To know when to switch to night view, an indoor camera measures the light in the room. The sensor sits on a circuit board behind a black front plate that blocks daylight, so daylight needs a way through.

All positions are from the back of the plate, on the axis of a 9 mm hole made for this purpose. The plate is 1.6 mm thick. The board's front face lies 7.5 mm behind the datum with the sensor on the same axis; leave 2 mm above the board free for it. The flange of the lens surround, behind the plate, comes within 7.0 mm of the axis. The front should be dark and level with the plate, since owners wipe it.

There is no other load. The camera is used at 0 to 35 °C, and 50,000 are built a year.

Window and light guide can be one clear moulding, so nothing has to be aligned behind the plate. I use smoked polycarbonate: dark to the eye, but clear enough for daylight.

The head is 8.8 mm across, 0.1 mm clear of the hole all round, and ends level with the plate. In its middle is a shallow lens 6 mm across. A groove 0.4 mm deep runs round it, so the lens can curve without standing proud.

Behind the plate a flange 11 mm across and 1.1 mm thick takes the glue and hides the gate. Its 5.5 mm radius stays 1.5 mm clear of the lens surround.

From there a pipe about 3 mm thick leads the light back to 5.1 mm behind the datum. That leaves 2.4 mm to the board, more than the sensor needs. The pipe tapers slightly toward its end for release from the mould.

The part in build123d (millimetres):

```python
"""Light window."""

from collections import namedtuple
from build123d import *

PLAY = 0.1
FACE_Z = 32.5
FACE_T = 1.6
FACE_BACK = FACE_Z - FACE_T
EYE_D = 9
EYE_LENS = 6
EYE_DIP = 0.4
FLANGE_W, FLANGE_T, EYE_PIPE, EYE_PIPE_Z = 1.1, 1.1, 3, 25.8
ARC = "arc"
Via = namedtuple("Via", "a b")


def crown(radius, rise):
    """Radius of the sphere whose cap is so wide and so high."""
    return (radius**2 + rise**2) / (2 * rise)


def outline(*corners, on=Plane.XZ, centre=(0, 0)):
    """A closed sketch. ARC between two corners is an arc about the centre; a Via is a point that an arc passes."""
    edges, start, way = [], corners[0], None
    for corner in (*corners[1:], corners[0]):
        if corner == ARC:
            way = ARC
        elif isinstance(corner, Via):
            way = tuple(corner)
        else:
            if way == ARC:
                a, b = Vector(start) - Vector(centre), Vector(corner) - Vector(centre)
                way = Vector(centre) + (a + b).normalized() * a.length
            edges.append(Edge.make_line(start, corner) if way is None else Edge.make_three_point_arc(start, way, corner))
            start, way = corner, None
    with BuildSketch(on) as sketch:
        make_face(edges)
    return sketch.sketch


r, lens, end = EYE_D / 2 - PLAY, EYE_LENS / 2, EYE_PIPE_Z - FACE_BACK
with BuildPart() as window:
    revolve(outline((0, end), (EYE_PIPE / 2, end), (EYE_PIPE / 2 + PLAY, -FLANGE_T), (r + FLANGE_W, -FLANGE_T), (r + FLANGE_W, 0), (r, 0), (r, FACE_T - 0.2), (r - 0.2, FACE_T),
                    (lens + 0.6, FACE_T), (lens, FACE_T - EYE_DIP), ARC, (0, FACE_T), centre=(0, FACE_T - crown(lens, EYE_DIP))), Axis.Z)

result = window.part
```
